Design the top half of the centre body of a 1.9 kg hand-launched camera flying wing, 4,000 a year; it is glued to a bottom half near the wing's chord plane, and each wing panel lifts 28 N in a pull-up. With x aft from 140 mm ahead of the nose joint and z up from the chord plane, the two halves must trap a 16 mm joiner sleeve at x = 520, lock sockets at x = 350 and 585 by the wing joints (y = ±165, root chord x = 262 to 686), and a motor firewall 54 mm across at x = 787, z = 3. The seam also holds the servo leads' sockets, 12 × 5.5 mm and 14 long, at x = 484 in the wing joints, and a radio module on each side at x = 244, from y = ±38 outward, the larger 38 mm wide and the thicker 9 mm high. The top also takes a removable nose, into which a battery 44 mm wide reaches, with a socket of 68.4 × 40.4 mm, 37 deep and centred on z = 2, a lid of 382 × 80 mm from x = 146 over a bay 72 mm wide, two fins on 6 mm tabs (x = 540 to 610, y = ±116), a tray of 146 × 38 mm with its top at z = 21, and a tail cowl from x = 795.

It is the largest piece of the body, so its density matters most: bead foam, steam moulded at 38 g/L. I part the body at z = -0.5, so that sleeve, sockets and firewall lie half in each shell and are locked in when the seam is glued. Aft of x = 615, outboard of the tail cone, this shell has the body's full depth and so the whole trailing edge. That edge is 3.4 mm thick, and half of it would be too thin for the beads to fill.

The bays open downward with 2° of draft. At the front a tapered spigot, 36 mm long, enters the nose. It is open on top, so that a battery can pass through it. The lid rests on a ledge at z = 32, 9 mm above the bay's ceiling, which leaves at least 6 mm of foam under its magnets. The fins' tabs drop into slots 0.1 mm wider on each side, for the glue.

The part in FreeCAD (millimetres):

```python
"""Upper shell."""

import math
import FreeCAD as App
import Part
from FreeCAD import Vector

DATUM = 52  # root chord plane above the floor
DRAFT = 2  # pockets in foam
SHUT_DRAFT = 4  # walls of openings, in which the mould's halves shut on each other
GLUE = 0.1  # play round what is glued into foam
GATE_WIDE, GATE_DEEP = 5, 1  # room in the foam for the gate's mark on a moulding that is glued to it
ROOT_Y, TIP_Y = 165, 912  # the wing panel's two joints
LEADING = ((262, 0), (713, -13))  # x and z at root and tip
TRAILING = ((686, 0), (940, -9))  # washed out by 1 degree
THICKNESS = 0.11
EDGE = 1.7  # radius of the trailing edges, which the beads must fill
NOSE_TIP = 5
POD = [(NOSE_TIP, 0, 0, 0, 13), (9, 10, 9, 8, 13), (19, 20, 20, 16, 12), (38, 33, 33, 24, 9), (65, 46, 46, 30, 6),
       (100, 56, 59, 33, 3), (140, 61, 67, 36, 0), (200, 64, 71, 39, 0), (280, 64, 69, 49, 0), (380, 63, 63, 56, 0),
       (480, 59, 55, 54, 0), (600, 50, 45, 46, 0), (700, 42, 38, 39, 0), (785, 34, 34, 32, 0), (843, 24, 27, 21, 0)]
BLEND = [(140, 25), (200, 42), (280, 72), (400, 86), (560, 72), (680, 46), (760, 30), (843, 16)]  # x, size of the fillet from pod to wing
NOSE_X, TAIL_X = 140, 843  # the joint at which the nose comes off, and the end of the motor's cowl
COWL_X, COWL_LAP, COWL_WALL = 795, 5, 1.2  # its front edge, and how far it laps over the foam
TAIL_SWEEP = 60  # how far the trailing edge curves aft toward the tail cone
SPLIT = -0.5  # the glued seam of the two shells
SEAM = ((615, ROOT_Y + 10), (615, 100), (680, 50), (TAIL_X + 10, 50))  # behind this line the upper shell has the whole trailing edge
FIN_Y = 116
FIN_TAB = (540, 610, 6)  # from, to, thick
JOINER_X = 520
SLEEVE_D = 16
ROOT_LOCKS = (350, 585)  # x of each
TONGUE_WIDE = 20
TONGUE_THICK = 4
SOCKET_WALL, SOCKET_LONG, SOCKET_PLAY = 2, 20, 0.15
LEAD_X = 484
LEAD_PLUG = (12, 5.5, 6, 8, 14)
LEAD_MOUTH = 498  # x at which the socket's lead comes into the bay
BAY, REAR_BAY, DUCT = (150, 508, 36), (545, 690, 30), (676, 768, 22)
CEILING_Z = 23
REAR_CEILING_Z = 21
HATCH = ((146, 528, 40), (180, 506, 33), 32, (30, 12), (169, 517))  # battery, camera, boards and radios
NOTCH_R, NOTCH_WIDE, NOTCH_Z = 30, 24, 36  # the finger's notch in the crown, ahead of the hatch; z of its floor
NOSE_MAGNET, MAGNET_D, MAGNET_H = (35, 36), 10, 3  # y and z
KEY = (68, 40, 36, 2)  # the spigot that carries the nose: wide, high, long, height of its middle
THROAT = (98, 160, 26)
SKID_THICK = 2
RADIO_X, RADIO_Y, GPS, MODEM = 244, 38, (26, 26, 9), (24, 38, 7)  # in niches beside the bay: positioning on the right, telemetry on the left
ESC = (62, 26, 10)
ESC_X = 691
ESC_TIES = 36
HOLDER, HOLDER_BOSS, HOLDER_X = (32, 13, 16), (7, 10, 9), 614  # the motor fuse's holder, tied under the tray, and the boss for the lead at each end
THRUST_Z, MOTOR_X = 3, 796
MOUNT_THICK = 2
FIREWALL_D = 54
FIREWALL_FLATS = 46
FIREWALL_BORE = 44
FIREWALL_DEEP = 7
EAR_Y = (24, 28.2)
EAR_WIDE = 7
EAR_LONG = 22


def along(rows, x):
    """The row at x, on curves that pass through the given rows and never overshoot them."""
    k = min(max(sum(r[0] <= x for r in rows) - 1, 0), len(rows) - 2)

    def slopes(i):
        sides = [rows[j:j + 2] for j in (max(i - 1, 0), min(i, len(rows) - 2))]
        before, after = ([(v - u) / (b[0] - a[0]) for u, v in zip(a[1:], b[1:])] for a, b in sides)
        return [2 * p * q / (p + q) if p * q > 0 else 0 for p, q in zip(before, after)]

    h = rows[k + 1][0] - rows[k][0]
    t = (x - rows[k][0]) / h
    return [(1 - t) ** 2 * ((1 + 2 * t) * a + t * h * p) + t * t * ((3 - 2 * t) * b + (t - 1) * h * q)
            for a, b, p, q in zip(rows[k][1:], rows[k + 1][1:], slopes(k), slopes(k + 1))]


def pod(x):
    """Half width, height, depth and widest line of the pod, and the size of its fillet."""
    rows = [(math.sqrt(r[0] - NOSE_TIP), *r[1:]) for r in POD]
    return along(rows, math.sqrt(max(x - NOSE_TIP, 0))) + along(BLEND, max(x, NOSE_X))


def fullness(s):
    """Shape of the aerofoil: thickest at 29% of the chord, with both edges round."""
    return 1.45 - 1.15 * s


def camber(s):
    """Share of the half thickness by which the mean line lies above the chord; it is reflexed at the rear."""
    return 0.34 - 0.5 * s * s


def blended(x, y):
    """Pod and wing run together: the square of the half thickness (negative outside the planform), and the camber."""
    width, above, below, _, fillet_size = pod(x)
    lead = LEADING[0][0] + (y - ROOT_Y) * (LEADING[1][0] - LEADING[0][0]) / (TIP_Y - ROOT_Y)
    trail = TRAILING[0][0] + 0.12 * (ROOT_Y - y) + TAIL_SWEEP * max(1 - y / ROOT_Y, 0) ** 3
    s = min(max((x - lead) / (trail - lead), 0), 1)
    wing = (x - lead) * (trail - x) * (THICKNESS * fullness(s)) ** 2 - 0.4 * max(lead - x, x - trail, 0) ** 2
    hull = ((above + below) / 2) ** 2 * (1 - (y / width) ** 2)
    near = max(1 - abs(hull - wing) / fillet_size**2, 0)
    ahead = max(trail - x, 0) / EDGE
    blunt = (1 - near) * EDGE**2 * math.tanh(2 * ahead) * math.exp(-ahead / 4)  # the trailing edge is as round as the panel's
    square = max(hull, wing) + fillet_size**2 * near**3 / 6 + blunt
    share = 1 - near**2 / 2 if hull > wing else near**2 / 2
    run_out = max(square, 5) * max((y - ROOT_Y - 4) / 24, 0) ** 3  # closes the loft beyond the wing joint
    return square - run_out, camber(s) + share * ((above - below) / (above + below) - camber(s))


def on_body(x, y, face):
    """Point of the body's upper (1) or lower (-1) skin."""
    square, bias = blended(x, abs(y))
    return Vector(x, y, math.sqrt(max(square, 0)) * (face + bias))


def half_width(x):
    inside, outside = 0, ROOT_Y + 30
    while outside - inside > 1e-4:
        y = (inside + outside) / 2
        inside, outside = (y, outside) if blended(x, y)[0] > 0 else (inside, y)
    return inside


def body_stations(count=70):
    """Places of the body's sections: close together where the planform widens or narrows fast."""
    fine, run = [NOSE_X + k / 2 for k in range(2 * (COWL_X + COWL_LAP - NOSE_X) + 1)], [0]
    widths = [half_width(x) for x in fine]
    for k in range(1, len(fine)):
        run.append(run[-1] + math.hypot(fine[k] - fine[k - 1], 0.8 * (widths[k] - widths[k - 1])))
    stations = [NOSE_X]
    for k in range(1, count):
        s = run[-1] * k / count
        i = sum(r <= s for r in run) - 1
        stations.append(fine[i] + (s - run[i]) / (run[i + 1] - run[i]) / 2)
    return stations + [fine[-1]]


def spline(points, periodic=False):
    """An edge through the points, which are evenly spaced in its parameter."""
    curve = Part.BSplineCurve()
    count = len(points) + 1 if periodic else len(points)
    curve.interpolate(Points=points, PeriodicFlag=periodic, Parameters=[float(k) for k in range(count)])
    return curve.toShape()


def body_skin():
    """The body's outside, from the nose joint to the cowl and between the wing joints."""
    sections = []
    for x in body_stations():
        width = half_width(x)
        sides = [[Vector(x, -width, 0), *(on_body(x, -width * math.cos(k * math.pi / 48), face) for k in range(1, 48)), Vector(x, width, 0)]
            for face in (1, -1)]
        sections.append(Part.Wire([spline(points) for points in sides]))
    skin = Part.makeLoft(sections, True, False, False, 8)
    # the belly is flat under the skid
    return skin.common(Part.makeBox(4 * TAIL_X, 2 * ROOT_Y, 200, Vector(-2 * TAIL_X, -ROOT_Y, BELLY_Z)))


def oval(x, width, above, below):
    """The pod's section where no wing meets it."""
    turns = [(math.sin(j * math.pi / 12), math.cos(j * math.pi / 12)) for j in range(24)]
    points = [Vector(x, width * s, pod(x)[3] - c * (below if c > 0 else above)) for s, c in turns]
    return Part.Wire([spline(points, True)])


def tail_skin(wall):
    """What lies a wall further in than the cowl's outside; it runs past both ends."""
    x0, x1 = COWL_X - 1, TAIL_X + 1
    sections = [oval(x, *(size - wall for size in pod(x)[:3])) for x in (x0 + (x1 - x0) * k / 8 for k in range(9))]
    return Part.makeLoft(sections, True, False, False, 8)


def frame(origin, x_dir, z_dir):
    """The placement at origin with those directions of x and z."""
    return App.Placement(origin, App.Rotation(x_dir, z_dir.cross(x_dir), z_dir, "ZXY"))


def level(x, y, z):
    return App.Placement(Vector(x, y, z), App.Rotation())


def across(a, b):
    """The plane at a whose z runs to b and whose y points up."""
    run = (b - a).normalize()
    return frame(a, Vector(0, 0, 1).cross(run), run)


def aft(x, y=0, z=0):
    """The plane there whose z runs aft and whose x runs to the right."""
    return frame(Vector(x, y, z), Vector(0, 1, 0), Vector(1, 0, 0))


def outboard(x, y, z=0, side=1):
    """The plane there whose z runs to the right (1) or the left (-1) and whose x runs aft."""
    return frame(Vector(x, y, z), Vector(1, 0, 0), Vector(0, side, 0))


SIDES = (1, -1)
SOCKET_OUTSIDE = (TONGUE_WIDE + 2 * (SOCKET_WALL + 2 * SOCKET_PLAY), TONGUE_THICK + 2 * (SOCKET_WALL + 2 * SOCKET_PLAY))
BELLY_Z = SKID_THICK - DATUM
ESC_TIE_X = [ESC_X + way * ESC_TIES / 2 for way in SIDES]
HOLDER_TIE_X = [HOLDER_X + way * (HOLDER[0] + HOLDER_BOSS[0]) / 2 for way in SIDES]
FIREWALL_X = MOTOR_X - MOUNT_THICK - FIREWALL_DEEP


def rounded(x0, x1, half, front, rear, z):
    """A rectangle at z with rounded corners, whose radii are front and rear."""
    corners = [(x0 + front, front - half, front, 180), (x1 - rear, rear - half, rear, 270),
        (x1 - rear, half - rear, rear, 0), (x0 + front, half - front, front, 90)]
    arcs = [Part.makeCircle(r, Vector(x, y, z), Vector(0, 0, 1), turn, turn + 90) for x, y, r, turn in corners]
    edges = []
    for arc, following in zip(arcs, arcs[1:] + arcs[:1]):
        edges += [arc, Part.makeLine(arc.Vertexes[-1].Point, following.Vertexes[0].Point)]
    return Part.Wire(edges)


def pocket(span, z0, z1, radius=6, draft=DRAFT):
    """A drafted pocket over span (from, to, half width), open at z0, with its floor at z1. Radius: of all corners, or (front, rear)."""
    x0, x1, half = span
    front, rear = radius if isinstance(radius, tuple) else (radius, radius)
    inset = abs(z1 - z0) * math.tan(math.radians(draft))
    mouth = rounded(x0, x1, half, front, rear, z0)
    floor = rounded(x0 + inset, x1 - inset, half - inset, front - inset, rear - inset, z1)
    return Part.makeLoft([mouth, floor], True, True)


def bore(plane, d, long):
    return Part.makeCylinder(d / 2, long).transformed(plane.toMatrix())


def block(plane, wide, high, z0, z1):
    return Part.makeBox(wide, high, z1 - z0, Vector(-wide / 2, -high / 2, z0)).transformed(plane.toMatrix())


def gate_room(plane):
    """It takes the gate's mark at the plane's origin, whose z runs into the foam."""
    return block(plane, GATE_WIDE, GATE_WIDE, 0, GATE_DEEP)


def socket_seat(lock, out=5):
    seat = block(lock, *(size + GLUE for size in SOCKET_OUTSIDE), -out, SOCKET_LONG)
    return seat.fuse(gate_room(lock * level(0, 0, SOCKET_LONG)))


def motor_room(d, flats, x0, x1):
    r, high = d / 2, flats / 2
    wide = math.sqrt(r**2 - high**2)
    outline = Part.Wire([
        Part.Arc(Vector(wide, -high, 0), Vector(r, 0, 0), Vector(wide, high, 0)).toShape(),
        Part.makeLine(Vector(wide, high, 0), Vector(-wide, high, 0)),
        Part.Arc(Vector(-wide, high, 0), Vector(-r, 0, 0), Vector(-wide, -high, 0)).toShape(),
        Part.makeLine(Vector(-wide, -high, 0), Vector(wide, -high, 0)),
    ])
    room = Part.Face(outline).extrude(Vector(0, 0, x1 - x0))
    return room.transformed(aft(x0, z=THRUST_Z).toMatrix())


def nose_key():
    """The spigot."""
    key = pocket((-KEY[0] / 2, KEY[0] / 2, KEY[1] / 2), 0, -KEY[2], 5, draft=1)
    key = key.makeChamfer(2, [e for e in key.Edges if e.CenterOfMass.z < 1 - KEY[2]])  # lead-in
    return key.transformed(aft(NOSE_X, z=KEY[3]).toMatrix())


def nose_magnet_seats():
    """Half of each lies in the body and half in the nose."""
    return [bore(aft(NOSE_X - MAGNET_H, side * NOSE_MAGNET[0], NOSE_MAGNET[1]), MAGNET_D + GLUE, 2 * MAGNET_H) for side in SIDES]


def finger_notch():
    notch = Part.makeCylinder(NOTCH_R, NOTCH_WIDE)
    notch = notch.makeFillet(4, [e for e in notch.Edges if isinstance(e.Curve, Part.Circle)])
    turned = App.Placement(Vector(0, 0, -NOTCH_WIDE / 2), App.Rotation(Vector(0, 0, 1), 45))
    return notch.transformed((outboard(HATCH[0][0], 0, NOTCH_Z + NOTCH_R) * turned).toMatrix())


def cowl_rebate():
    return block(aft(COWL_X), 100, 100, 0, COWL_LAP + 1).cut(tail_skin(COWL_WALL + GLUE))


def seam_rooms():
    """What lies in the seam, half in each shell."""
    wide, thick, _, _, long = LEAD_PLUG
    rooms = [
        bore(outboard(JOINER_X, -ROOT_Y - 5), SLEEVE_D + GLUE, 2 * ROOT_Y + 10),
        motor_room(FIREWALL_BORE, FIREWALL_FLATS - 10, DUCT[1] - 4, FIREWALL_X + 1),
        motor_room(FIREWALL_D + GLUE, FIREWALL_FLATS + GLUE, FIREWALL_X, FIREWALL_X + FIREWALL_DEEP - 0.5),
        motor_room(FIREWALL_D - 3, FIREWALL_FLATS - 4, FIREWALL_X + 1, TAIL_X),
        block(aft(FIREWALL_X), 2 * EAR_Y[1] + GLUE, EAR_WIDE + GLUE, 0, EAR_LONG),
        block(aft(COWL_X), 100, EAR_WIDE + GLUE, 0, EAR_LONG),
    ]
    for side, radio in zip(SIDES, (GPS, MODEM)):
        rooms += [socket_seat(outboard(x, side * ROOT_Y, side=-side)) for x in ROOT_LOCKS]
        rooms.append(block(outboard(LEAD_X, side * ROOT_Y, side=side), wide + GLUE, thick + GLUE, -long, 5))
        lead = across(Vector(LEAD_X, side * (ROOT_Y - long + 1), 0), Vector(LEAD_MOUTH, side * (BAY[2] - 4), 0))
        rooms.append(block(lead, 8, 4, 0, ROOT_Y - long - BAY[2] + 6))
        rooms.append(block(level(RADIO_X, side * (RADIO_Y + radio[1] / 2 - 3), 0), radio[0] + 1, radio[1] + 8, -radio[2] / 2, radio[2] / 2 + 1))
    return rooms


def upper_rooms():
    """What is moulded into the upper shell from inside."""
    bays = [pocket(BAY, SPLIT - 1, CEILING_Z), pocket(THROAT, SPLIT - 1, CEILING_Z, 3, draft=SHUT_DRAFT),
        pocket(REAR_BAY, SPLIT - 1, REAR_CEILING_Z), pocket(DUCT, SPLIT - 1, REAR_CEILING_Z, 3)]
    tie_rooms = [pocket((x - 5, x + 5, ESC[1] / 2 + 4), REAR_CEILING_Z - 1, REAR_CEILING_Z + 2.5, 2) for x in (*ESC_TIE_X, *HOLDER_TIE_X)]
    over_firewall = gate_room(level(FIREWALL_X + GATE_WIDE / 2, 0, THRUST_Z + FIREWALL_FLATS / 2))
    return [*bays, *tie_rooms, *seam_rooms(), over_firewall]


def magnet_seats(hatch):
    """Half of each lies in the body and half in the hatch."""
    _, _, z, _, spots = hatch
    return [bore(level(x, 0, z - MAGNET_H), MAGNET_D + GLUE, 2 * MAGNET_H) for x in spots]


def hatch_seat(hatch):
    """The recess in the skin, and the opening from there into the bay."""
    outline, opening, z, corner, _ = hatch
    return [pocket(outline, z, 90, corner, draft=-1), pocket(opening, z + 1, z - 13, 10), *magnet_seats(hatch)]


def lower_zone():
    """The part of the body that is the lower shell."""
    corners = [(0, -SEAM[0][1]), *((x, -y) for x, y in SEAM), *SEAM[::-1], (0, SEAM[0][1]), (0, -SEAM[0][1])]
    outline = Part.makePolygon([Vector(x, y, SPLIT) for x, y in corners])
    return Part.Face(outline).extrude(Vector(0, 0, -DATUM - 10))


def fin_tab(play=0):
    x0, x1, thick = FIN_TAB
    tops = [(x, on_body(x, FIN_Y, 1).z + 1.5 + 50 * play) for x in (x1 + play, x0 - play)]
    corners = [(x0 - play, 4), (x1 + play, 4), *tops, (x0 - play, 4)]
    outline = Part.makePolygon([Vector(x, FIN_Y - thick / 2 - play, z) for x, z in corners])
    return Part.Face(outline).extrude(Vector(0, thick + 2 * play, 0))


def make_upper_shell():
    shell = body_skin().fuse(nose_key())
    shell = shell.cut([lower_zone(), cowl_rebate()])
    shell = shell.cut(upper_rooms())
    shell = shell.cut([*hatch_seat(HATCH), *nose_magnet_seats()])
    shell = shell.cut(finger_notch())
    slot = fin_tab(GLUE)
    shell = shell.cut([slot, slot.mirror(Vector(0, 0, 0), Vector(0, 1, 0))])
    return shell.removeSplitter()


result = make_upper_shell()
Part.show(result)
```
